Each of a drone's four lift motors stands on a 10 mm square carbon boom, and this piece joins them; that makes 240 a year. The datum is the boom's axis under the motor's centre, y along the boom, z up. The boom has a 2 mm cross hole at z 1.8, y 0, and a port in its top for the motor's leads, 6.5 mm wide and 16 mm long, centred at y 11 or y -11 depending on the boom.

The motor's base is 48 mm across, with four M3 threads 5.6 mm deep on a 25 mm circle, at 45° to the boom. Its leads leave downward near the middle. It pulls up with 26 N and twists with 0.5 N m at most, outdoors and with constant vibration.

Carbon tube shouldn't be clamped or drilled for four screws, so the saddle straddles it. It is milled from 6061-T6, 26 × 38 mm, with a 10.2 mm channel that leaves 0.1 mm for glue each side. The sides reach 1 mm below the boom's axis.

A 2 mm pin through saddle and boom backs up the bond. If the glue fails, 26 N over two pin sections of 3.1 mm² is only 4 MPa.

The motor's screws come from below in counterbores 3 mm deep. M3 × 10 screws then reach 4.5 mm into the 5.6 mm threads. The counterbores leave 0.7 mm of wall to the channel, which is the thinnest place.

A slot 6.5 × 34 mm in the roof lets the leads drop into the boom. It is symmetrical, so the same saddle suits a port on either side.

The model, in build123d:

```python
"""Motor saddle. Bonded over the boom, and pinned through it."""

import math
from build123d import *

def circle_of(d, count, start=0):
    return [(d / 2 * math.cos(a), d / 2 * math.sin(a)) for a in (math.radians(start + 360 * k / count) for k in range(count))]


BOOM = 10
MOTOR_HOLES = circle_of(25, 4, 45)  # standard motor face: four M3 on a 25 circle
SADDLE, SADDLE_BOTTOM, SADDLE_TOP, SADDLE_CORNER = (26, 38), -1, 7.5, 4
SADDLE_COUNTERBORE, SADDLE_PIN_Z, SADDLE_PIN_DEPTH, WIRE_SLOT = (6, 3), 1.8, 22, (6.5, 34)
PIN_HOLE = 2.05
X = Vector(1, 0, 0)
Z = Vector(0, 0, 1)


def rod(d, start, way, length):
    return Solid.make_cylinder(d / 2, length, Plane(Vector(start), z_dir=way))


def seat(at, way=Z, across=None):
    """A place whose z points along way."""
    return Location(Plane(Vector(at), x_dir=across, z_dir=way))


def cut(*solids):
    add(solids, clean=False, mode=Mode.SUBTRACT)


CHANNEL = BOOM + 0.2

with BuildPart() as part:
    with BuildSketch(Plane.XY.offset(SADDLE_BOTTOM)):
        RectangleRounded(*SADDLE, SADDLE_CORNER)
        SlotOverall(WIRE_SLOT[1], WIRE_SLOT[0], rotation=90, mode=Mode.SUBTRACT)
    extrude(amount=SADDLE_TOP - SADDLE_BOTTOM)
    Box(CHANNEL, 2 * SADDLE[1], BOOM, mode=Mode.SUBTRACT)
    with Locations(*(seat((x, y, SADDLE_BOTTOM), -Z) for x, y in MOTOR_HOLES)):
        CounterBoreHole(1.7, SADDLE_COUNTERBORE[0] / 2, SADDLE_COUNTERBORE[1])
    cut(rod(PIN_HOLE, (SADDLE[0] / 2, 0, SADDLE_PIN_Z), -X, SADDLE_PIN_DEPTH))

result = part.part
```
